Where an alternator's eight output leads rise into its terminal box they must be held apart, since a short circuit of 25 kA, whose first peak is about 2.1 times as high, drives neighbouring poles against each other with 2 x 10⁻⁷ x 52,500² / 0.08 = 6.9 kN per metre. The datum is the middle of the opening in the box's floor, 100 mm long and 300 mm across: the leads, 28.4 mm thick and already fitted with lugs 50 mm wide, stand 30 mm in front of it and behind it, at 40 and 120 mm to each side; a bundle of thin excitation wires about 8 mm thick rises in the middle; two M8 threads in the floor lie 28 mm behind the datum and 200 mm to each side, and the floor is free up to 61 mm behind. It works in the machine's warm air, at 150 a year.

The leads come with their lugs on, so closed holes would have to let 50 mm through and would then hold nothing. I make a comb that lies between the two rows, with slots open to the front and rear edges. Each slot is 30 mm wide, 0.8 mm more than the lead on each side, and the lead is pushed in sideways.

It is milled from 10 mm G10 laminate, which insulates and closes no magnetic path round a single phase.

Teeth 50 mm wide stand between the poles. The spine between opposite slots is 30 mm wide and has a 9 mm hole at each pair, through which the leads are lashed. A 20 mm hole in the middle passes the excitation wires.

At 440 mm long, the cleat reaches 20 mm past its two M8 bolts. At 112 mm wide, it ends 5 mm before the floor's free part does.

The model, in CadQuery:

```python
"""Lead cleat. A comb between the two rows of stator leads: they go into its slots with their lugs on, and are lashed there against short-circuit forces."""

import cadquery as cq


def about(size, middle=0):
    """The two ends of a size that is centred on a place."""
    return middle - size / 2, middle + size / 2


def corners(u, v, at=(0, 0)):
    return [(a, b) for a in about(u, at[0]) for b in about(v, at[1])]


CLEARANCE = {4: 4.5, 5: 5.5, 6: 6.6, 6.3: 7, 8: 9, 10: 11, 12: 13.5, 16: 17.5, 20: 22}
ENGINE_X = 2380
BLOCK_L = 1120
HOUSING_L = 180
HOUSING_FACE = BLOCK_L + HOUSING_L
SAE_X = ENGINE_X + HOUSING_FACE
PLINTH_X = (790, 1086)
LEAD_HOLE_X = (970, 1070)
PLINTH_BOLTS = corners(220, 400, (sum(PLINTH_X) / 2, 0))
GLAND_PAIR = 60
LINK_D = 28.4
TERMINAL_X = SAE_X + sum(LEAD_HOLE_X) / 2
TERMINAL_PITCH = 80
TERMINAL_RISE = 70
TERMINALS = [((1.5 - k) * TERMINAL_PITCH, 1610 + k * TERMINAL_RISE) for k in range(4)]  # y and z of each bar's middle
LEAD_CLEAT = (112, 440, 10)

length, width, t = LEAD_CLEAT
slot_w = LINK_D + 1.6

cleat = (
    cq.Workplane("XY")
    .box(length, width, t, centered=(True, True, False))
    .edges("|Z")
    .fillet(8)
    .pushPoints([(x, y) for x in about(GLAND_PAIR + length) for y, _ in TERMINALS])
    .slot2D(length + slot_w, slot_w)
    .cutBlind(t)
    .pushPoints([(0, 0)])
    .circle(20 / 2)
    .cutBlind(t)
    .pushPoints([(SAE_X + x - TERMINAL_X, y) for x, y in PLINTH_BOLTS[2:]] + [(0, y) for y, _ in TERMINALS])
    .circle(CLEARANCE[8] / 2)
    .cutBlind(t)
)

result = cleat
```
